The body of a cargo drone is two aluminium plates, one above the other. The upper one has a large hatch, and its edges need support between the corners. This part props them.

- Floor plate (2 mm) and deck (2.5 mm) lie 54 mm apart, face to face.
- On one vertical axis each plate has a 4.5 mm hole. An M4 × 10 button-head screw enters from outside at each end.
- The hatch's edge is 12 mm from that axis and must stay clear.
- Load: a hand leaning on the hatch's edge, 200 N down; also the screws' own pull.
- Damp air under a canopy, with rotor vibration.
- Four in each drone, 800 a year.

The part has to keep a 54 mm gap and give each screw a thread. I turn it from 8 mm 6061-T6 bar, faced to 54 mm, and anodise it. The 8 mm diameter leaves 8 mm free to the hatch's edge.

The screws reach 8 mm past the floor and 7.5 mm past the deck. Each end is therefore threaded M4 for 11 mm, in a drilled hole of 14 mm, so no screw bottoms before it clamps. The middle 26 mm stays solid.

Beside the thread the ring is 8 mm outside and 4 mm inside, or 38 mm². A 200 N push gives about 5 MPa there. The screws pull harder: tightened to 2 N·m, an M4 pulls with about 2.5 kN. With the push that makes 2.7 kN on the end face, where the chamfer and the plate's hole leave a ring of 7 mm outside and 4.5 mm inside, or 23 mm². The stress is about 120 MPa, half of the 240 MPa at which 6061-T6 yields. A 7 mm bar would leave a ring of only 12 mm² and about 220 MPa, too near yield, so the end face sets the size. It also gives the thread a wall of 2 mm. The outer edges have 0.5 mm chamfers.

The model, in build123d:

```python
"""Standoff. Along z, with an M4 thread in each end."""

from build123d import *

CORE = {3: 2.5, 4: 3.3, 5: 4.2}  # tap drills
LEAD_IN = 0.5
ROOT_H = 54
STANDOFF_D, STANDOFF_TAP = 8, 11
HIGH = (Align.CENTER, Align.CENTER, Align.MAX)

with BuildPart() as standoff:
    Cylinder(STANDOFF_D / 2, ROOT_H)
    chamfer(standoff.edges().filter_by(GeomType.CIRCLE), LEAD_IN)
    with Locations((0, 0, ROOT_H / 2), Location((0, 0, -ROOT_H / 2), (180, 0, 0))):
        Cylinder(4 / 2, STANDOFF_TAP, align=HIGH, mode=Mode.SUBTRACT)
        Cylinder(CORE[4] / 2, STANDOFF_TAP + 3, align=HIGH, mode=Mode.SUBTRACT)

result = standoff.part
```
